This housing holds the lead screw's bearings at the foot of a solar tracker's tilt actuator. Heights are from the gear case's top face; x and y are from the screw's axis.

- Bearings: two 32004 X taper rollers (20 x 42 x 15), cone backs outward at 0 and 47.
- Gear case: 46 mm pilot bore, four 6.6 mm holes on a 56 mm circle, at 45 degrees to x and y. Outside them a 66 x 2 mm O-ring, in a groove of the case's top face, seals against this housing.
- Tube: 75 mm outside, starting at 5. Bore 69 mm up to 34, 67 mm from 37; end face 71 to 75 mm across. At 24 it has four 8.4 mm holes, at 45 degrees to x and y, and, on x, a 16 mm window for greasing.
- Switch strip, 3 x 10 mm: stands from 50 at x 4.7, y 27.8. Its leads go down into the case at x -5.5, y 26.5.
- The drive nut stops at 58.

Wind pulls the screw up with 17.5 kN or pushes it down with 13 kN. Grease stays in, rain out. 300 a year.

Seats, spigot and pilot are round about one axis, so it is turned from 6061-T6 bar. Both bearing cups press against a web 17 mm thick between their seats, which takes thrust in either direction. Each shoulder is 3 mm wide: 17.5 kN over 367 mm² is 48 MPa.

Upward pull reaches the tube through a 5 mm collar under its end, at 38 MPa. Downward push goes into four M8 screws, 3.3 kN each. Their blind threads lie in the web, where the metal is thickest.

The spigot is 68.7 mm in the tube's wide mouth and 66.7 mm above. An O-ring groove at 40 mm seals in the narrower bore, beyond the cross holes. A 45.94 mm pilot centres the gear case, held by four M6 threads.

A grease nipple's hole opens between the bearings. The top has an 8 mm deep slot for the switch strip, and a 6.6 mm hole right through takes the leads. Paint keeps off the fits.

CAD program (OpenSCAD, mm):

```openscad
// Thrust housing.

$fn = 96;
eps = 0.01;

CUP_PRESS = 0.05;
TUBE_D = 75;
TUBE_WALL = 4;
TUBE_Z = -915;
SPIGOT_D = TUBE_D - 2 * TUBE_WALL - 0.3;
TUBE_SCREW_Z = TUBE_Z + 19;
TUBE_GROOVE = [3.15, 1.85];
TUBE_SEAL_Z = TUBE_Z + 35;
TUBE_LEAD_IN = 1;
TUBE_RELIEF = 29;  // the ends are wider so far in, and the seals pass clear of the cross holes
SPIGOT_STEP_D = SPIGOT_D + 2 * TUBE_LEAD_IN;
CASE_Z = TUBE_Z - 5;
SCREW_BEARING = [20, 42, 15, 15, 12];  // ISO 355 32004 X
THRUST_H = 58;
THRUST_SPAN = 47;
THRUST_PILOT = 46;
THRUST_CIRCLE = 56;
THRUST_SPIGOT = 3;
THRUST_TAP = [6, 14];
TUBE_TAP = [8, 11];
THRUST_NIPPLE_SEAT = [14, 2];
STRIP_X = 3.2;
STRIP_Y = 27.8;
STRIP_W = 10;
STRIP_T = 3;
STRIP_SEAT = 8;
SLOT_X = STRIP_X + STRIP_T / 2;
SLOT_Y = [STRIP_Y - STRIP_W / 2, TUBE_D / 2];
SLOT_W = STRIP_T + 0.2;
LEAD_WAY = [-5.5, 26.5];
LEAD_WAY_D = 6.6;
PITCH = [[2, 0.4], [3, 0.5], [4, 0.7], [5, 0.8], [6, 1], [8, 1.25], [10, 1.5], [12, 1.75], [16, 2]];

module around(circle, count, z = 0, start = 0) {
    for (k = [0 : count - 1])
        rotate([0, 0, start + 360 * k / count]) translate([circle / 2, 0, z]) children();
}

module radial(r, angle, z) {
    rotate([0, 0, angle]) translate([r, 0, z]) rotate([90, 0, 90]) children();
}

module tube_screws(d, z) {
    for (k = [0 : 3]) radial(d / 2, 45 + 90 * k, z) children();
}

module thrust_screws(z) {
    around(THRUST_CIRCLE, 4, z, 45) children();
}

module drill(d, depth) {
    translate([0, 0, -depth]) cylinder(d = d, h = depth + eps);
}

// Blind tapped hole, drilled two pitches deeper.
module tap(d, depth) {
    pitch = lookup(d, PITCH);
    drill(d, depth);
    drill(round(10 * (d - pitch)) / 10, depth + 2 * pitch);
}

// (r, z) of a square groove in an outside, upward.
function turned_groove(r, z, wide, deep) =
    [[r, z - wide / 2], [r - deep, z - wide / 2], [r - deep, z + wide / 2], [r, z + wide / 2]];

// (r, z) from the shoulder of what fills the tube's wider end, upward (1) or downward (-1).
function spigot_step(shoulder, length, side) =
    [[SPIGOT_STEP_D / 2, shoulder],
     [SPIGOT_STEP_D / 2, shoulder + side * (length - 2)],
     [SPIGOT_D / 2, shoulder + side * length]];

module grease_spot(d, z) {
    radial(d / 2, 0, z) children();
}

// A seat for the switch strip.
module strip_slot(z) {
    translate([0, 0, z])
        linear_extrude(STRIP_SEAT + eps)
            hull()
                for (y = SLOT_Y) translate([SLOT_X, y]) circle(d = SLOT_W);
}

r = SPIGOT_D / 2;
seat_r = (SCREW_BEARING[1] - CUP_PRESS) / 2;
wide = SCREW_BEARING[2];
collar = TUBE_Z - CASE_Z;
pilot_r = THRUST_PILOT / 2 - 0.03;
foot = -THRUST_SPIGOT;

difference() {
    rotate_extrude()
        polygon(concat(
            [[seat_r + 0.5, foot], [pilot_r - 0.5, foot], [pilot_r, foot + 0.5], [pilot_r, 0],
             [TUBE_D / 2, 0], [TUBE_D / 2, collar]],
            spigot_step(collar, TUBE_RELIEF, 1),
            turned_groove(r, TUBE_SEAL_Z - CASE_Z, TUBE_GROOVE[0], TUBE_GROOVE[1]),
            [[r, THRUST_H - 2], [r - 1, THRUST_H],
             [seat_r + 0.5, THRUST_H], [seat_r, THRUST_H - 1],
             [seat_r, THRUST_SPAN - wide], [seat_r - 3, THRUST_SPAN - wide],
             [seat_r - 3, wide], [seat_r, wide], [seat_r, foot + 1]]
        ));

    tube_screws(SPIGOT_STEP_D, TUBE_SCREW_Z - CASE_Z) tap(TUBE_TAP[0], TUBE_TAP[1]);
    thrust_screws(0) rotate([180, 0, 0]) tap(THRUST_TAP[0], THRUST_TAP[1]);
    strip_slot(THRUST_H - STRIP_SEAT);
    translate([LEAD_WAY[0], LEAD_WAY[1], THRUST_H]) drill(LEAD_WAY_D, THRUST_H + eps);
    for (hole = [THRUST_NIPPLE_SEAT, [8, r]])
        grease_spot(SPIGOT_STEP_D, TUBE_SCREW_Z - CASE_Z) drill(hole[0], hole[1]);
}
```
